An underwater vehicle's battery sits on a sled that slides into the round hull from the bow. We need the pair of tracks it runs on, twelve pieces a year.

- Heights are below the hull's axis, widths from its centreline.
- Sled: 390 kg, 1,192 mm long, underside at 201, flanks at 206.8 to each side. Low-friction tape, 20 wide and 1 thick, lies under it, centred at 185.5.
- Support: ledges on six hull frames, top at 206.8, reaching outward from 130. The frames are 9.5 thick and start 94, 266, 579, 889, 1,196 and 1,439 mm ahead of a plate on which the track's aft end stands.
- The frames' bore has a radius of 300.
- The sled must stay within 2 mm of centre to find its plugs. Allow twice its weight for the ship's motion. The hull is dry inside.

The sled needs something to slide on and something to steer it, and an angle section does both. I saw it from 38.1 × 38.1 × 4.76 mm 6061 angle, which needs no other work.

The flat leg fills the 4.8 mm between ledge and tape. The upright leg stands outside the sled with 1.5 mm of play a side, inside the 2 mm allowed. A length of 1,448.5 mm runs from the aft plate to the front face of the last frame, so every ledge carries it.

The longest free span is 303 mm. At twice the sled's weight each rail carries 3.2 N/mm, so the moment is 3.2 × 303² / 8 = 36,700 N·mm. On a section modulus of about 1,700 mm³ that is 22 MPa. The tape bears 25 mm inside the upright leg and so twists the rail as well: 3.2 × 25 × 303 / 2 = 12,100 N·mm at a frame. On a torsion constant of 2,570 mm⁴ that is 12,100 × 4.76 / 2,570 = 22 MPa of shear. Taken together they make √(22² + 3 × 22²) = 44 MPa, still low enough for 6061 softened by welding to the frames. Left and right are the same piece, turned end for end.

CAD program (FreeCAD, mm):

```python
"""Rail. X runs inward from the angle's outer corner, Y upward and Z along the hull; z = 0 is the middle of its length."""

import FreeCAD as App
import Part
from FreeCAD import Vector

T5 = 4.76
T10 = 9.53
CAN_SEAM = 1922
SLED_Y = 1665
TRAY_LENGTH = 596
SLED_FRONT = SLED_Y + 2 * TRAY_LENGTH
RAIL_LEG = 38.1
FRAME_YS = (1205, 1745, CAN_SEAM - T10 / 2, 2230, 2540, SLED_FRONT - T10, 3090)
DOCK_GAP = 14
DOCK_Y = SLED_Y - DOCK_GAP
RAIL_LENGTH = FRAME_YS[-1] + T10 - DOCK_Y


def outline(*points, z=0):
    """A closed face through (x, y) points at height z."""
    corners = [Vector(x, y, z) for x, y in points]
    return Part.Face(Part.makePolygon(corners + corners[:1]))


profile = outline((0, 0), (RAIL_LEG, 0), (RAIL_LEG, T5), (T5, T5), (T5, RAIL_LEG), (0, RAIL_LEG), z=-RAIL_LENGTH / 2)

result = profile.extrude(Vector(0, 0, RAIL_LENGTH))
Part.show(result)
```
